Lower shell of a robotic mower: bumper, wheel arches and carrier of the tail panel. Millimetres: x from the centre line, y rearward from the axle, z above the lawn.
- ASA top cover, 3 thick, overlaps it. Eight bosses, 7.2 across, reach down at about (±44, −433), (±198, −254), (±147, −113) and (±135, 4), for 3.5 screws from below. The cover's shrinkage may differ by 0.3%.
- Drive wheels: 220 across, x 166 to 232, axis y 0, z 110.
- Casters sweep a radius of 67 round (±144, −320).
- The shell floats 7 each way, 9 forward.
- A dock tongue 90 wide enters the nose at z 95 to 120.
- Rear panel: 3.5 screws from below at (±48, 111, z 206) and (±126, 118, z 183).
- Rear insert, ASA: two bosses, 7.2 across, reach down at about (±35, 89), for 3.5 screws from below.
- A magnet 12 x 5 sits at (15, 85), underside z 172.5.
- Bumps of 91 N; carries the mower's 104 N when lifted.
- Grass up to 60 high, sun, frost. 30,000 a year.

This part gets the knocks, so I choose PP, which gives and recovers. It should be an impact copolymer, because plain PP is brittle in frost. It also needs carbon black and a UV stabiliser, because without them PP turns brittle in the sun. One moulding with 3.5 mm walls forms the whole ring. Slides form the wheel arches and the nose slot, and the tail is left open for its panel.

The foot is 57 mm above the lawn, about the height of the tallest grass. The upper edge steps in to a flange under the cover, so the seam sheds rain.

PP and ASA shrink differently: over the 472 mm between the farthest bosses, 0.3% is 1.4 mm. Round holes would bind. Each boss therefore stands in a well 1.4 mm longer than wide, which points to the middle of the pattern. Shrinkage moves a boss along its slot, while the flanks keep the skirt centred and take a bump. The rear insert's two bosses stand only 70 mm apart, where 0.3% is 0.2 mm, so their wells are round.

Four bosses carry the rear panel, the upper pair with webs. The magnet presses into a well with a drain groove.

CAD program (build123d, mm):

```python
"""Skirt."""

from bisect import bisect
from functools import cache
from itertools import accumulate
from math import atan2, degrees, hypot, radians, tan
from build123d import *
from build123d.topology import SkipClean

CUT_OUT = Mode.SUBTRACT
PILOT = {2.2: 1.7, 2.9: 2.3, 3.5: 2.8, 4.2: 3.3, 4.8: 3.8, 6.3: 4.8}  # cored holes for thread-forming screws
CLEAR = {2.2: 2.4, 2.9: 3.2, 3: 3.4, 3.5: 3.9, 4: 4.5, 4.2: 4.6, 4.8: 5.3, 6.3: 6.8}


def both(points):
    """The points of the left side and their mirror images."""
    return [(side * p[0], *p[1:]) for p in points for side in (1, -1)]


def whole(half):
    """An outline from its left half."""
    return [*half, *((-p[0], *p[1:]) for p in half[::-1] if p[0])]


def outline(points, radius=0, grow=0):
    """A flat face with round corners; a third number gives a corner its own radius."""
    with BuildSketch(mode=Mode.PRIVATE) as sketch:
        Polygon(*[p[:2] for p in points], align=None)
        for p in points:
            if r := p[2] if len(p) > 2 else radius:
                fillet(sketch.vertices().sort_by_distance((p[0], p[1], 0))[0], r)
        if grow:
            offset(amount=grow, kind=Kind.INTERSECTION)
    return sketch.face()


def oblong(x, y0, y1, radius=0):
    """A rectangle that reaches x to each side."""
    return outline(whole([(x, y0), (x, y1)]), radius)


def slab(face, root, tip, draft=0.5, plane=Plane.XY):
    """The face laid at the height root and drawn to the height tip, narrowing by the draft."""
    face = plane.offset(root) * (face if (face.normal_at().Z > 0) == (tip > root) else -face)
    way = plane.z_dir * (tip - root)
    return Solid.extrude_taper(face, way, draft) if draft else Solid.extrude(face, way)


def pin(d, root, tip, draft=0.6):
    """A round boss or cored hole, d across at its tip and wider toward its root."""
    way = Plane((0, 0, tip), z_dir=(0, 0, 1 if root > tip else -1), x_dir=(1, 0, 0))
    length = abs(root - tip)
    return Solid.make_cone(d / 2, d / 2 + length * tan(radians(draft)), length, way) if draft else Solid.make_cylinder(d / 2, length, way)


def turned(profile, radius=0):
    """The (r, z) profile revolved about z."""
    return Solid.revolve(Plane.XZ * outline(profile, radius), 360, Axis.Z)


def solid(shape):
    return max(shape.solids(), key=lambda s: s.volume)


def drawn_out(body, length):
    """A body that is round about z, made oblong: so much longer along x."""
    end = Pos(length / 2, 0) * body.split(Plane.YZ)
    return solid(end + Solid.extrude(end.faces().sort_by(Axis.X)[0], (-length, 0, 0)) + end.mirror(Plane.YZ))


def paired(solids):
    return [*solids, *(s.mirror(Plane.YZ) for s in solids)]


SIDE = Plane.YZ                                       # sketches in (y, z), drawn along x
FRONT = Plane(origin=(0, 0, 0), x_dir=(1, 0, 0), z_dir=(0, -1, 0))  # sketches in (x, z), drawn toward the nose
SKIRT_WALL = 3.5
SEAT, SEAT_BACK = 3.3, 6.5   # a black moulding's flange lies this deep under the grey cover
SEAM = 0.3                  # half the gap between two mouldings
SKIRT_Z = 57
HOOD_STEP, HOOD_STATION = 4, 2
STATIONS = [
    ((0, -473), (0, -472, 74), (0, -469, 85), (0, -465, 153), (0, -428, 185), (0, -385, 205)),
    ((50, -470), (50, -469, 74), (49, -466, 85), (48, -462, 154), (48, -425, 187), (50, -382, 207)),
    ((94, -463), (94, -462, 74), (93, -459, 85), (90, -453, 157), (91, -417, 192), (88, -372, 211)),
    ((134, -447), (133, -446, 74), (132, -443, 85), (128, -436, 158), (118, -400, 192), (99, -353, 217)),
    ((171, -420), (170, -419, 74), (168, -416, 85), (163, -410, 160), (138, -376, 196), (104, -335, 222)),
    ((201, -384), (200, -383, 74), (196, -381, 86), (189, -375, 163), (155, -346, 202), (109, -315, 226)),
    ((219, -337), (217, -337, 74), (211, -335, 88), (206, -331, 167), (166, -312, 206), (114, -290, 229)),
    ((227, -285), (224, -285, 75), (216, -284, 91), (212, -283, 173), (170, -273, 211), (118, -258, 232)),
    ((230, -238), (225, -237, 78), (214, -238, 96), (208, -240, 182), (168, -232, 216), (121, -222, 235)),
    ((231, -203), (221, -199, 91), (205, -201, 111), (194, -204, 193), (160, -198, 221), (117, -190, 238)),
    ((232, -172), (214, -171, 124), (189, -172, 154), (177, -174, 204), (144, -168, 228), (104, -160, 240)),
    ((232, -140), (209, -141, 178), (177, -142, 198), (165, -143, 214), (130, -138, 235), (93, -132, 241)),
    ((232, -105), (205, -106, 216), (168, -107, 224), (155, -107, 230), (124, -102, 241), (91, -98, 244)),
    ((231, -60), (201, -60, 238), (163, -60, 241), (150, -60, 243), (121, -57, 246), (90, -55, 246)),
    ((229, -10), (198, -12, 244), (160, -12, 245), (147, -12, 246), (118, -13, 248), (88, -14, 248)),
    ((224, 42), (195, 38, 235), (151, 30, 242), (139, 27, 244), (113, 20, 247), (85, 14, 248)),
    ((212, 95), (188, 84, 209), (138, 68, 238), (127, 61, 241), (103, 46, 246), (78, 33, 248)),
    ((178, 138), (163, 121, 190), (114, 96, 237), (106, 85, 241), (86, 65, 246), (64, 46, 249)),
    ((112, 160), (108, 137, 183), (72, 104, 237), (68, 92, 240), (55, 72, 245), (40, 51, 250)),
    ((0, 168), (0, 144, 181), (0, 106, 238), (0, 94, 241), (0, 74, 246), (0, 54, 250)),
]
COVER_EDGE = [(0, 90), (0.6, 89), (1, 84), (1.4, 70), (1.8, 54), (2.2, 51), (3, 52), (4, 55), (5, 59), (5.7, 63), (6, 60), (6.4, 46), (6.8, 35), (7.3, 33), (8, 34), (8.5, 33), (9, 37), (10, 34), (11, 19), (12, 12), (13, 9), (16, 9), (19, 9)]
SKIRT_FLANGE = [(0, 115), (1.2, 115), (2.4, 80), (3.5, 73), (5, 77), (6, 86), (7, 108), (7.7, 112), (9, 88), (10, 58), (11, 43), (12, 37), (14, 34), (15, 31), (16, 19), (17, 19), (18, 31), (19, 33)]
LAST = len(STATIONS) - 1
STEPS = sorted({*(k / 4 for k in range(37)), *(k / 2 for k in range(2 * LAST + 1)), *(HOOD_STATION + k / 20 for k in (-3, -2, -1, 1, 2, 3))})
RAILS = 26
ACROSS = Plane.YZ


def fair(points):
    """A smooth line through one point of each station, square to the centre plane at both ends."""
    points = [Vector(*p) for p in points]
    flip = lambda some: [Vector(-p.X, p.Y, p.Z) for p in some]
    line = Edge.make_spline(flip(points[5:0:-1]) + points + flip(points[-2:-7:-1]), parameters=list(range(-5, LAST + 6))).geom_adaptor()
    return cache(lambda u: Vector(line.Value(u)))


def table(rows, u):
    """The value at u, on a curve through the rows that never overshoots them."""
    rates = [(b[1] - a[1]) / (b[0] - a[0]) for a, b in zip(rows, rows[1:])]
    slopes = [0, *(2 * p * q / (p + q) if p * q > 0 else 0 for p, q in zip(rates, rates[1:])), 0]
    k = min(max(bisect([r[0] for r in rows], u) - 1, 0), len(rows) - 2)
    h = rows[k + 1][0] - rows[k][0]
    t = min(max((u - rows[k][0]) / h, 0), 1)
    return (1 + 2 * t) * (1 - t) ** 2 * rows[k][1] + t * (1 - t) ** 2 * h * slopes[k] + t * t * (3 - 2 * t) * rows[k + 1][1] + t * t * (t - 1) * h * slopes[k + 1]


FOOT = fair([(*s[0], SKIRT_Z) for s in STATIONS])
LIP, CREASE, SHOULDER, CROWN, OPENING = (fair([s[k] for s in STATIONS]) for k in range(1, 6))


def flank(u, v):
    """The skin from the crease (v = 0) round the shoulder to the top cover's inner edge (v = 1): a cubic B-spline."""
    q = SHOULDER(u)
    poles = [CREASE(u), q + (CREASE(u) - q) * 0.25, q, q + (CROWN(u) - q) * 0.3, CROWN(u), OPENING(u)]
    knots, k = [0, 0, 0, 0, 0.36, 0.56, 1, 1, 1, 1], 3 + (v > 0.36) + (v > 0.56)
    d = [tuple(p) for p in poles[k - 3:k + 1]]
    for r in (1, 2, 3):
        for j in range(3, r - 1, -1):
            t = (v - knots[j + k - 3]) / (knots[j + 1 + k - r] - knots[j + k - 3])
            d[j] = [a + (b - a) * t for a, b in zip(d[j - 1], d[j])]
    return Vector(*d[3])


@cache
def girth(u):
    points = [flank(u, k / 30) for k in range(31)]
    return [0, *accumulate((b - a).length for a, b in zip(points, points[1:]))]


def share(u, s):
    """v at s mm from the crease; a negative s counts back from the top cover's inner edge."""
    run = girth(u)
    s += run[-1] * (s < 0)
    k = min(bisect(run, s) - 1, 29)
    return (k + (s - run[k]) / (run[k + 1] - run[k])) / 30


@cache
def outward(u, v):
    return (flank(u + 0.01, v) - flank(u - 0.01, v)).cross(flank(u, v + 0.001) - flank(u, v - 0.001)).normalized()


def skin(u, v, depth=0.0):
    """A point at that depth under the skin. The hood lies lower between its two creases, which fade out toward the nose."""
    hood = HOOD_STEP * table([(HOOD_STATION - 0.1, 1), (HOOD_STATION + 0.05, 0)], u) * table([(0.4, 0), (0.75, 0.75), (1, 1)], v)
    return flank(u, v) - outward(u, v) * (depth + hood)


def run(u, s0, s1, depth, count=2):
    v0, v1 = share(u, s0), share(u, s1)
    return [skin(u, v0 + (v1 - v0) * k / (count - 1), depth) for k in range(count)]


def under(u, lines, k, wall):
    """The point one wall under line k, mitred between the facets on either side of it."""
    way = lines[k](u + 0.01) - lines[k](u - 0.01)
    normals = [way.cross(b(u) - a(u)).normalized() for a, b in zip(lines[max(k - 1, 0):k + 1], lines[max(k, 1):k + 2])]
    return lines[k](u) - (normals[0] + normals[-1]) * (wall / (1 + normals[0].dot(normals[-1])))


def chain(*parts):
    """Points and smooth runs, joined by straight runs."""
    parts = [p if isinstance(p, list) else [p] for p in parts]
    runs = [r for a, b in zip(parts, parts[1:]) for r in (a, [a[-1], b[0]])] + [parts[-1]]
    return [r for r in runs if len(r) > 1]


def rail(points, steps):
    ends = [Vector(points[1].X / (steps[1] - steps[0]), 0, 0), Vector(-points[-2].X / (steps[-1] - steps[-2]), 0, 0)]
    points = [Vector(0, p.Y, p.Z) if k in (0, len(points) - 1) else p for k, p in enumerate(points)]
    return Edge.make_spline(points, ends, parameters=steps, scale=False)


def swept(section, capped=False):
    """The solid that section(u), a list of runs, sweeps round the shell. capped: its first and last point draw flat lids."""
    sections, faces = [section(u) for u in STEPS], []
    for k, first in enumerate(sections[0]):
        rails = [rail([s[k][j] for s in sections], STEPS) for j in range(len(first))]
        faces.append(Face.make_surface_from_curves(*rails) if len(rails) == 2 else Shell.make_loft([Wire([r]) for r in rails]).face())
    faces += [f.mirror(ACROSS) for f in faces]
    for k in (0, -1) if capped else ():
        rim = rail([s[k][k] for s in sections], STEPS)
        faces.append(Face(Wire([rim, rim.mirror(ACROSS)])))
    return Solid(Shell(faces)).fix()


def skirt_section(u):
    """Outside and inside of the black shell, each from its foot to the end of its flange."""
    edge, lines = table(COVER_EDGE, u) - SEAM, [FOOT, LIP, CREASE, lambda w: flank(w, 0.02)]
    end = table(SKIRT_FLANGE, u)
    foot, lip, crease = (under(u, lines, k, SKIRT_WALL) for k in range(3))
    foot += (lip - foot) * ((SKIRT_Z - foot.Z) / (lip.Z - foot.Z))
    inner = run(u, 0, edge - 2, SKIRT_WALL, RAILS)
    inner = [p + (crease - inner[0]) * (1 - k / (RAILS - 1)) for k, p in enumerate(inner)]
    return (chain(FOOT(u), LIP(u), run(u, 0, edge, 0, RAILS), run(u, edge + 2, end, SEAT, RAILS), skin(u, share(u, end + 1), SEAT_BACK)),
            chain(FOOT(u), foot, lip, inner, run(u, edge + 1, end + 1, SEAT_BACK, RAILS)))


def ring(section):
    return swept(lambda u: [r for side in section(u) for r in side])


ARCH = [(-119, 48), (-129, 80), (-133, 110), (-130, 142), (-121, 170), (-103, 196), (-76, 218), (-44, 231), (-10, 235), (20, 231), (48, 220), (74, 204), (96, 189), (120, 179), (150, 176)]  # the edge has no inward return, which the core could not leave
NOSE_SLOT = [(56, 92, 9), (64, 104, 12), (50, 132, 10)]
TAIL_WINDOW = [(121, 40), (118, 177), (94, 210, 14), (0, 216, 600)]
COVER_SCREWS = [(0.9, 104), (7.6, 101), (11.8, 26), (14.4, 22)]  # station, mm up the skin
GRIP_SCREWS = [(18.5, 17)]
BOSS_DROP, WELL_FLOOR = 15, 2.4
WELL_SLOT = 1.4  # the skirt shrinks unlike the cover, so its wells for the cover and their screw holes are so much longer than wide
PANEL_SCREWS = both([(48, 111, 206), (126, 118, 183)])
TAIL_MAGNET_AT = (15, 85, 172.5)
MAGNET_D = 12
MAGNET_GRIP = 0.22  # the foot of the tail's well is so much tighter than its magnet
SKIRT_GATE_Y = -472.85


def sites(screws):
    """Where the screws under the cover stand: a point of the skin and its normal."""
    left = [(skin(u, share(u, s)), outward(u, share(u, s))) for u, s in screws]
    return [(Vector(side * p.X, p.Y, p.Z), Vector(side * n.X, n.Y, n.Z)) for p, n in left for side in (1, -1)]


def site_over(x, y):
    u, v = min(((u / 10, v / 40) for u in range(10 * LAST) for v in range(16, 40)), key=lambda w: hypot(flank(*w).X - abs(x), flank(*w).Y - y))
    return skin(u, v), outward(u, v)


def below(body, p, n, depth):
    return body.split(Plane(p - n * depth, z_dir=n), keep=Keep.BOTTOM)


def wells(screws, slot=0):
    """Cups in the flange that take the bosses of the top cover and the rear insert, and their hollows with the screw's hole. Slots point to the middle of the pattern, and their flanks centre the piece."""
    at, floor = sites(screws), -BOSS_DROP - WELL_FLOOR
    cup, places = pin(12.6, 8, floor, 1), [Pos(p) for p, n in at]
    hollow = turned([(0, floor - 1), (CLEAR[3.5] / 2, floor - 1), (CLEAR[3.5] / 2, -BOSS_DROP), (3.9, -BOSS_DROP), (4.4, 8), (0, 8)])
    if slot:
        middle_y = sum(p.Y for p, n in at) / len(at)
        cup, hollow = drawn_out(cup, slot), drawn_out(hollow, slot)
        places = [Pos(p) * Rot(0, 0, degrees(atan2(p.Y - middle_y, p.X))) for p, n in at]
    return [below(place * cup, p, n, (SEAT + SEAT_BACK) / 2) for place, (p, n) in zip(places, at)], [place * hollow for place in places]


def arch_cut():
    with BuildSketch(mode=Mode.PRIVATE) as arch:
        with BuildLine():
            Spline(*ARCH)
            Polyline(ARCH[-1], (230, ARCH[-1][1]), (230, 30), (ARCH[0][0], 30), ARCH[0])
        make_face()
    flare = Pos(0, 0, 1.5) * arch.face().scale(1.02)
    return Solid.make_loft([(SIDE.offset(104) * Pos(0, -1.5) * arch.face()).outer_wire(), (SIDE.offset(260) * flare).outer_wire()], ruled=True)


def nose_slot():
    return slab(outline(whole(NOSE_SLOT), grow=3), 486, 448, 7, FRONT)


def tail_window():
    return slab(outline(whole(TAIL_WINDOW)), -70, -230, 0, FRONT)


def under_tail(body, x, y, depth=SKIRT_WALL / 2):
    """What lies of the body so deep under the skirt's skin, where the tail slopes over x, y."""
    u, t = min(((k / 20, j / 20) for k in range(340, 20 * LAST) for j in range(20)), key=lambda w: hypot(*tuple(LIP(w[0]) * (1 - w[1]) + CREASE(w[0]) * w[1] - Vector(x, y))[:2]))
    fall = LIP(u) - CREASE(u)
    return below(body, LIP(u) - fall * t, fall.cross(LIP(u + 0.01) - LIP(u - 0.01)).normalized(), depth)


def panel_bosses():
    """Four bosses for the rear panel, the upper pair with webs, and their pilot holes."""
    posts, pilots = [], []
    web = slab(oblong(1, -6, 12), 32, 0) & slab(outline([(-2, 2), (2, 2), (9, 12), (12, 12), (12, 32), (-7, 32)]), -5, 5, 0, SIDE)
    for (x, y, z), boss in zip(PANEL_SCREWS[::2], (solid(pin(7.2, 40, 0) + web), pin(7.2, 40, 0))):
        posts.append(under_tail(Pos(x, y, z) * boss, x, y))
        pilots.append(under_tail(Pos(x, y, z) * pin(PILOT[3.5] - 0.2, -1, 22), x, y, SKIRT_WALL - 0.7))
    return paired(posts), paired(pilots)


def tail_well():
    """A well that holds the tail's magnet, and its hollow with a groove that drains it."""
    x, y, z = TAIL_MAGNET_AT
    p, n = site_over(x, y)
    well = below(Pos(x, y) * pin(MAGNET_D + 5, p.Z + 8, z - 1.5), p, n, (SEAT + SEAT_BACK) / 2)
    return well, Pos(x, y) * solid(pin(MAGNET_D - MAGNET_GRIP, p.Z + 8, z) + Pos(MAGNET_D / 2 - 0.3, 0) * pin(2.4, p.Z + 8, z - 3))


cups, hollows = wells(COVER_SCREWS, WELL_SLOT)
grip_cups, grip_hollows = wells(GRIP_SCREWS)
posts, pilots = panel_bosses()
well, bore = tail_well()
with SkipClean(), BuildPart() as part:
    add(ring(skirt_section))
    add(paired([arch_cut()]) + [nose_slot()], mode=CUT_OUT)
    add(tail_window(), mode=CUT_OUT)
    add(cups + grip_cups + posts + [well])
    add(hollows + grip_hollows + pilots + [bore, slab(oblong(40, 50, 70), -SKIRT_GATE_Y, 480, 0, FRONT)], mode=CUT_OUT)

result = part.part
```
